The larger penguin on our show robot has a hollow body that is open in front. We need the white belly that closes it. The opening is used first, to reach inside and fix other pieces.

Heights are from the body's underside, and distances forward from its upright axis, in mm. The body's outside is oval, width by depth: 94 × 64 at 0, 118 × 86 at 12, 127 × 96 at 35, 129 × 100 at 80, 121 × 95 at 120, 102 × 82 at 148 and 74 × 68 at 168. The belly continues that surface.

Seen from the side, the parting edge is a smooth curve: 50 forward at 8, 25 at 26, 22 at 60, 23 at 120 and 19 at 176. Behind it the body has a flange 1.5 thick. Its opening has round ends, 70 wide and 96 high, centred at 92.

It carries only its own weight and knocks from hands. It is painted and used indoors. Two a year.

The belly is a free double curve wanted twice a year, so it is sintered in PA12, with no mould.

The outer skin is 1.2 mm thick and follows the body's ovals, so the joint shows only as a line. The edge stands 0.15 mm off the body's, which leaves room for glue.

Glue on a thin skin's edge alone would be weak and hard to line up. So the lid has its own back flange, about 1.35 mm thick, which lies on the body's flange and gives a broad glue face. A lip with a 1.2 mm wall follows the round-ended opening with 0.3 mm of play. It reaches 3 mm back, through the 1.5 mm flange, and places the lid in height and width.

The middle of the back flange is open, 67 × 93 mm, so that loose powder falls out of the lid after printing.

The model, in FreeCAD:

```python
"""Big lid."""

import math
import FreeCAD as App
import Part
from FreeCAD import Vector

SHELL = 1.2
GLUE_GAP = 0.15
PIN_PLAY = 0.3
FLANGE = 1.5
LIP = 3
BIG = dict(
    rows=[(0, 94, 64), (12, 118, 86), (35, 127, 96), (80, 129, 100), (120, 121, 95), (148, 102, 82), (168, 74, 68)],  # z, width, depth
    rim=[(-19, 176), (-23, 120), (-22, 60), (-25, 26), (-50, 8)], window=(70, 96, 92))  # y, z of the lid's edge; width, height and z of the opening


def trunk(bird, grow=0.0):
    """The body as one solid; grown for a glue gap, or shrunk for the room inside."""
    rows, sections = bird["rows"], []
    for k, (z, width, depth) in enumerate(rows):
        below, above = rows[max(k - 1, 0)], rows[min(k + 1, len(rows) - 1)]
        side = 2 * grow * math.hypot(1, (above[1] - below[1]) / 2 / (above[0] - below[0]))
        lift = grow * ((k == len(rows) - 1) - (k == 0))
        slip = lift * (above[1] - below[1]) / (above[0] - below[0])
        section = Part.Ellipse(Vector(0, 0, z + lift), (width + side + slip) / 2, (depth + side + slip) / 2)
        sections.append(Part.Wire([section.toShape()]))
    return Part.makeLoft(sections, True, False, False, 8)


def before_rim(bird, back=0.0):
    """All that lies in front of the lid's edge, with that edge moved back."""
    edge = [Vector(0, y, z) for y, z in bird["rim"]]
    ways = [(edge[min(k + 1, len(edge) - 1)] - edge[max(k - 1, 0)]).normalize() for k in range(len(edge))]
    rim = [Vector(0, p.y - back * way.z, p.z + back * way.y) for p, way in zip(edge, ways)]
    spline = Part.BSplineCurve()
    spline.interpolate(rim)
    lines = Part.makePolygon([rim[-1], Vector(0, -100, rim[-1].z), Vector(0, -100, rim[0].z), rim[0]])
    face = Part.Face(Part.Wire([spline.toShape()] + lines.Edges))
    return face.extrude(Vector(100, 0, 0)).fuse(face.extrude(Vector(-100, 0, 0))).removeSplitter()


def window(bird, inset=0.0):
    width, height, z = bird["window"]
    r = width / 2 - inset
    low, high = z - (height - width) / 2, z + (height - width) / 2
    slot = Part.Wire([
        Part.LineSegment(Vector(r, 0, low), Vector(r, 0, high)).toShape(),
        Part.Arc(Vector(r, 0, high), Vector(0, 0, high + r), Vector(-r, 0, high)).toShape(),
        Part.LineSegment(Vector(-r, 0, high), Vector(-r, 0, low)).toShape(),
        Part.Arc(Vector(-r, 0, low), Vector(0, 0, low - r), Vector(r, 0, low)).toShape(),
    ])
    return Part.Face(slot).extrude(Vector(0, -100, 0))


bird = BIG

room = trunk(bird, -SHELL).common(before_rim(bird, -FLANGE))
lip = window(bird, PIN_PLAY).common(before_rim(bird, LIP)).cut(before_rim(bird, -1))
opening = window(bird, PIN_PLAY + SHELL).cut(before_rim(bird, -FLANGE - 1))
shell = trunk(bird).common(before_rim(bird, -GLUE_GAP))
shell = shell.fuse(lip).removeSplitter()
shell = shell.cut(room).cut(opening)

result = shell.removeSplitter()
Part.show(result)
```
